Coolant and chips run down the inside of a lathe's right wall. The chip tank ends 57.5 mm short of this wall, so they would land on the shop floor. This part leads them to the chip conveyor.

Datum: the floor at the wall's inner face, level with the spindle axis; mm.
- Wall: flat steel sheet, wet from 1,030 behind the axis to 590 in front. From there a flange of the front panel covers it.
- Conveyor: it stands in the tank and its top is 320 high. Its open mouth begins 117.5 from the wall and runs from 710 behind to 505 in front.
- Tank: ends 585 in front.
- A second sheet, on the front panel, catches what falls further forward than 485. It reaches 590 high and stops 5 short of the wall; stay above it.
- Nothing may collect on the part, and nothing may run behind it.
- It carries only wet chips. Nobody can reach it in daily use.
- 20 a year.

A sloping sheet along the wall is enough. It falls at 45 degrees, so that wet chips slide off, and reaches 137.5 mm from the wall. Its lip then hangs 20 mm inside the edge of the conveyor's mouth. Behind the mouth it drips onto the conveyor's top and so into the tank.

The lip is 622 mm above the floor. That clears the front sheet and leaves about 300 mm over the conveyor.

The sheet is 1,678 mm long. It starts 60 mm behind the wet part of the wall and ends 588 mm in front of the axis, 2 mm short of the front panel's flange.

Along the top a 30 mm flange stands up flat against the wall. It is stitch-welded there and sealed, so coolant can't run behind it. The 2 mm gap at the front end is filled with sealant too, once the wall is screwed to the front panel. Left open, it would let coolant run down the wall, past the end of the front sheet and onto the floor. The sealant reaches from the top of the flange down to the slope and is smoothed off onto the sheet.

One bend in 2 mm DC01 gives the whole shape, and the steel welds to the wall. Powder coat protects it from the coolant.

CAD program (FreeCAD, mm):

```python
"""Wall drip sheet.

The origin is on the floor under the spindle axis; +x is to the front, and the wall's inner face is at y = 1597.5.
"""

import math
import FreeCAD as App
import Part
from FreeCAD import Vector


def extent(span):
    return span[1] - span[0]


BASE_Y = (-870, 950)
LID_T = 2
SHEET = 2.5
RIGHT = 1600
BULKHEAD_X = -940
TANK_REAR = -2690
CHIP_TANK = ((TANK_REAR, 585), (BASE_Y[1], 1540))
CONVEYOR_Y = (1000, 1500)
WALL_DRIP = (CONVEYOR_Y[1] - 40, 760)
DRIP_LAP = 30

wall, (lip, top) = RIGHT - SHEET, WALL_DRIP
# The sheet ends 2 short of the front panel's flange; sealant fills this gap once the wall is fitted
span = (BULKHEAD_X - 150, CHIP_TANK[0][1] + 3)

# The sheet rises at 45 degrees to the wall, then bends up along it
angle = 45
r_in, r_out = LID_T, 2 * LID_T
setback = r_out * math.tan(math.radians(angle) / 2)
centre = Vector(span[0], wall - r_out, top + setback)


def on_bend(radius, degrees):
    a = math.radians(degrees)
    return centre + Vector(0, math.cos(a), math.sin(a)) * radius


# The metal lies to the left of the path from the lip to the top of the lap
lip_out = Vector(span[0], lip, top - wall + lip)
lip_in = lip_out + Vector(0, -1, 1).normalize() * LID_T
lap_out = Vector(span[0], wall, top + DRIP_LAP)
lap_in = lap_out - Vector(0, LID_T, 0)

outer = [on_bend(r_out, a) for a in (-angle, -angle / 2, 0)]
inner = [on_bend(r_in, a) for a in (0, -angle / 2, -angle)]

section = Part.Wire([
    Part.LineSegment(lip_out, outer[0]).toShape(),
    Part.Arc(*outer).toShape(),
    Part.LineSegment(outer[2], lap_out).toShape(),
    Part.LineSegment(lap_out, lap_in).toShape(),
    Part.LineSegment(lap_in, inner[0]).toShape(),
    Part.Arc(*inner).toShape(),
    Part.LineSegment(inner[2], lip_in).toShape(),
    Part.LineSegment(lip_in, lip_out).toShape(),
])
sheet = Part.Face(section).extrude(Vector(extent(span), 0, 0))

result = sheet
Part.show(result)
```
